Weld spatter must not reach a turntable bearing. The guard stands on a steel plate round a seat ring 304 mm in diameter and 15 mm high, which has three M5 threads in its rim, 5.5 mm above the plate, at 105, 225 and 345 degrees. The turning beam passes 180 mm above the plate, and a rubber band 4 mm thick will close the last gap to it. Two grease nipples at 75 and 255 degrees, 28.5 mm up, reach 158 mm from the axis and are screwed in last. A gearbox stands 157.5 mm from the axis. Twenty guards are needed a year.

Between the ring's radius of 152 mm and the gearbox at 157.5 there is room only for a thin wall. I use 2 mm DC01, laser cut flat with its holes, rolled, and welded along one seam. A turned or cast sleeve would waste metal for a part that carries no load.

The inside diameter is 304.4 mm, which slips over the ring with 0.2 mm all round. The outside is 308.4 mm and leaves 3.3 mm to the gearbox. The height of 170 mm keeps the steel 10 mm below the beam; the rubber band sits inside the rim and bridges that.

Three 5.5 mm holes meet the ring's threads. Two 18 mm holes let the nipples through, so the bearing is greased with the guard in place. Powder coating protects it.

The model, in build123d:

```python
"""Bearing guard."""

import math
from typing import NamedTuple
from build123d import *

PITCH = {3: 0.5, 4: 0.7, 5: 0.8, 6: 1, 8: 1.25, 10: 1.5, 12: 1.75, 16: 2}  # ISO 261 coarse
CLEAR = {3: 3.4, 4: 4.5, 5: 5.5, 6: 6.6, 8: 9, 10: 11, 12: 13.5, 16: 17.5}  # ISO 273 medium
PORT = (8, 1, 11)  # for grease, M8 x 1: thread, pitch, depth of the thread
RIVET_NUT = {4: (6, 12, 6), 6: (9, 16, 8), 8: (11, 19, 10), 10: (13, 23, 12)}  # with a flush head: hole, length, length of the thread
UP = (Align.CENTER, Align.CENTER, Align.MIN)
PZ = (0, 0, 1)
CENTRE = [(0, 0)]


class Holes(NamedTuple):
    """Like holes that go into a plane, against its normal. kind: through, flat, reamed, reamed blind, reamed to the point, tapped, tapped through, port or rivet nut."""
    plane: Plane
    spots: list
    d: float
    depth: float
    kind: str = "through"


def circle(pcd, count, start=0.0):
    return [(pcd / 2 * math.cos(a), pcd / 2 * math.sin(a)) for k in range(count) for a in [math.radians(start + 360 * k / count)]]


def round_bar(d, z0, z1, plane=Plane.XY, spots=CENTRE, mode=Mode.ADD):
    with Locations(*[plane.location * Pos(x, y, z0) for x, y in spots]):
        Cylinder(d / 2, z1 - z0, align=UP, mode=mode)


def drill(*groups):
    """Cuts the holes. A blind thread or reamed hole has its drill's run-out under it."""
    for h in groups:
        round_bar(RIVET_NUT[h.d][0] if h.kind == "rivet nut" else h.d, -h.depth, 0, h.plane, h.spots, Mode.SUBTRACT)
        if h.kind == "port":
            round_bar(PORT[0], -PORT[2], 0, h.plane, h.spots, Mode.SUBTRACT)
        if h.kind == "tapped":
            round_bar(tap_drill(h.d), -h.depth - 2 * PITCH[h.d], -h.depth, h.plane, h.spots, Mode.SUBTRACT)
        if h.kind == "reamed blind":
            round_bar(ream_drill(h.d), -h.depth - 1, -h.depth, h.plane, h.spots, Mode.SUBTRACT)


def tap_drill(m):
    return round(m - PITCH[m] + 0.01, 1)


def ream_drill(d):
    return round(d - 0.2, 1) if d < 13 else math.floor(d) - 0.5


def port(plane, depth, spots=CENTRE):
    """A way for grease, with a thread at its mouth."""
    return Holes(plane, spots, PORT[0] - PORT[1], depth, "port")


SKID = (80, 120, 4)
SKID_LOW = 50
SKIN_T = 2
SKID_TOP = SKID_LOW + SKID[1]
SEAT_T = 20
BEAM_LOW = 780
PEDESTAL_H = 370
PLATE_T = 20
PEDESTAL_LOW = SKID_TOP + SEAT_T + PLATE_T
TOP_Z = PEDESTAL_LOW + PEDESTAL_H + PLATE_T
GUARD_D, GUARD_TOP = 308.4, BEAM_LOW - 10
SLEW_D = 295
SLEW_H = 35
RING_D = 304
RING_T = 11
SLEW_PORTS = [port(Plane((x, y, SLEW_H / 2), PZ, (x, y, 0)), 25) for x, y in circle(SLEW_D, 2, 75)]
GUN_HOLES = [Holes(Plane(h.plane.offset((GUARD_D - SLEW_D) / 2).origin + (0, 0, RING_T), PZ, h.plane.z_dir), CENTRE, 18, SKIN_T + 0.5) for h in SLEW_PORTS]
GUARD_SCREWS = [Plane((x, y, RING_T / 2), PZ, (x, y, 0)) for x, y in circle(RING_D, 3, 105)]
GUARD_HOLES = [Holes(p.offset((GUARD_D - RING_D) / 2), CENTRE, CLEAR[5], SKIN_T + 0.5) for p in GUARD_SCREWS]

with BuildPart() as guard:
    round_bar(GUARD_D, 0, GUARD_TOP - TOP_Z)
    round_bar(GUARD_D - 2 * SKIN_T, 0, GUARD_TOP - TOP_Z, mode=Mode.SUBTRACT)
    drill(*GUARD_HOLES, *GUN_HOLES)

result = guard.part
```
